The right wing of our aircraft needs its aileron, 50 a year. Measure from the inner end of the hinge line, outward along it.

The notch in the wing runs from -1.7 to 379.7 mm, and its skins end 4.5 mm ahead of the hinge. There the wing is 24.2 mm thick at the inner end and 22 mm at the outer. The skins are 0.75 mm thick, and forming strays up to 0.2 mm from that. At the inner end, the inside of the lower skin's edge lies 11.3 mm below the hinge line. The wing's trailing edge is 2.6 mm thick, 5.3 mm below the hinge line, and 71 mm behind it at the inner end and 64 mm at the outer.

Three hinge points at 30, 200 and 348 mm each push a 4 mm barbed shank 22 mm backward into the aileron. A 3 mm horn plate enters from below, with its outer face at 110 mm. Its foot reaches from 6 to 30 mm behind the hinge and 1 mm above it.

Travel is ±20°. Air at 40 m/s gives 0.35 N m about the hinge; the servo can give 2.2 N m.

Each hinge shank and the horn need solid material, while the rest should weigh little. Powder printing in PA12 gives both in one piece: six hollow cells with 1.1 mm walls, and solid blocks at 30, 200 and 348 mm and round the horn.

The nose is an arc about the hinge line, with a radius 0.8 mm less than half the wing's thickness there. The gap to the skins therefore stays the same through ±20°. It is smallest at the inner end: the lower skin's edge is 12.15 mm from the hinge line and the nose's radius is 11.28 mm, which leaves over 0.8 mm. With a radius only 0.1 mm less than half the thickness, under 0.2 mm would be left, and a skin 0.2 mm too thick, the print's own error or the paint could make the aileron rub. Behind the nose the faces run straight to the 2.6 mm trailing edge. The aileron is 378 mm long, 1.7 mm clear at each end.

The shanks are bonded in 4.1 mm holes that end 22.5 mm behind the hinge line, with 5.2 mm slots in the nose for the hinge knuckles. Behind its slot each hole is 19.3 mm deep. The horn is bonded in a pocket 3.2 mm wide. Every cell has two 4.5 mm holes in the nose, through which loose powder runs out. The surface is painted.

The part in CadQuery (millimetres):

```python
"""Aileron right. The origin is the inner end of the hinge line; X points forward, Z up, and outward is -Y."""

import math
import cadquery as cq

PANEL, ROOT_CHORD, TIP_CHORD = 1175, 333, 245
WING_THICK, WING_CAMBER = 0.15, 0.03
EDGE = 1.3  # half the thickness of a trailing edge
AILERON_Y, AILERON_SPAN, AILERON_AT, AILERON_Z = 645, 378, 0.75, 5.3
HINGE_D = 4
HINGE_MOVING = 22
AILERON_HINGES = (30, 200, 348)
HORN_T = 3
AILERON_HORN = 110
SIDES = (1, -1)  # upper, lower


def foil_point(t, half, camber, side):
    """Height of an aerofoil's upper (1) or lower (-1) surface at the share t of its chord."""
    thick = 10 * half * (0.2969 * t ** 0.5 - 0.126 * t - 0.3516 * t ** 2 + 0.2843 * t ** 3 - 0.1036 * t ** 4)
    mean = camber * (1 - ((t - 0.4) / (0.4 if t < 0.4 else 0.6)) ** 2)
    return mean + side * (thick + EDGE * t)


def chord(y):
    return ROOT_CHORD + (TIP_CHORD - ROOT_CHORD) * y / PANEL


def wing_height(x, y, side):
    c = chord(y)
    return foil_point(-x / c, WING_THICK * c / 2, WING_CAMBER * c, side)


def hinge_x(y):
    return -AILERON_AT * chord(y)


AILERON_SKEW = math.atan2(hinge_x(PANEL) - hinge_x(0), PANEL)


def surface_body(ends, wall=0.0):
    """A round-nosed surface between two stations: (distance outward, nose radius, chord, height of the trailing edge)."""
    sections = []
    for s, r, length, drop in ends:
        share = 1 - (wall + 0.7 - EDGE) / (r - EDGE) if wall else 1
        half = 0.7 if wall else EDGE
        lean = [math.atan2(r - EDGE - side * drop, length) for side in SIDES]
        nose = [(-(r - wall) * math.sin(a), side * (r - wall) * math.cos(a)) for side, a in zip(SIDES, lean)]
        tail = [(-length * share, drop * share + side * half) for side in SIDES]
        section = (
            cq.Workplane("XZ", origin=(0, -s, 0))
            .moveTo(*nose[0])
            .threePointArc((r - wall, 0), nose[1])
            .lineTo(*tail[1])
            .lineTo(*tail[0])
            .close()
        )
        sections.append(section.val())
    return cq.Workplane(obj=cq.Solid.makeLoft(sections, True))


HORN_FOOT = (-30, -6, 1)  # from and to along X, and its top


def control_surface(ends, cells, hinges, horn):
    """Hollow in cells; solid where the hinge points and the horn are bonded in."""
    surface = surface_body(ends)
    inside = surface_body(ends, 1.1)
    for a, b in cells:
        cell = cq.Workplane("XY", origin=(-100, -b, -30)).box(120, b - a, 60, centered=False)
        surface = surface.cut(inside.intersect(cell))

    # powder runs out here
    drains = (
        cq.Workplane("YZ")
        .pushPoints([(-y, 0) for a, b in cells for y in (a + 6, b - 6)])
        .circle(4.5 / 2)
        .extrude(20)
    )
    hinge_slots = (
        cq.Workplane("XY")
        .pushPoints([(-3.2, -y) for y in hinges])
        .box(23.2, 5.2, 40, centered=(False, True, True))
    )
    hinge_holes = (
        cq.Workplane("YZ")
        .pushPoints([(-y, 0) for y in hinges])
        .circle((HINGE_D + 0.1) / 2)
        .extrude(-(HINGE_MOVING + 0.5))
    )
    horn_slot = (
        cq.Workplane("XY", origin=(HORN_FOOT[0] - 0.1, -horn - 0.1, -20))
        .box(HORN_FOOT[1] - HORN_FOOT[0] + 0.2, HORN_T + 0.2, HORN_FOOT[2] + 20, centered=False)
    )
    return surface.cut(drains).cut(hinge_slots).cut(hinge_holes).cut(horn_slot)


def make_aileron_right():
    ends = []
    for s in (0, AILERON_SPAN):
        y = AILERON_Y + s * math.cos(AILERON_SKEW)
        r = (wing_height(hinge_x(y), y, 1) - wing_height(hinge_x(y), y, -1)) / 2
        ends.append((s, r - 0.8, (1 - AILERON_AT) * chord(y), -AILERON_Z))  # the nose clears the skins' edges by over 0.8
    a, b, c = AILERON_HINGES
    horn = AILERON_HORN
    cells = [(1.5, a - 5), (a + 5, horn - 6), (horn + 3, b - 5), (b + 5, (b + c) / 2 - 1), ((b + c) / 2 + 1, c - 5), (c + 5, AILERON_SPAN - 1.5)]
    return control_surface(ends, cells, AILERON_HINGES, horn)


result = make_aileron_right()
```
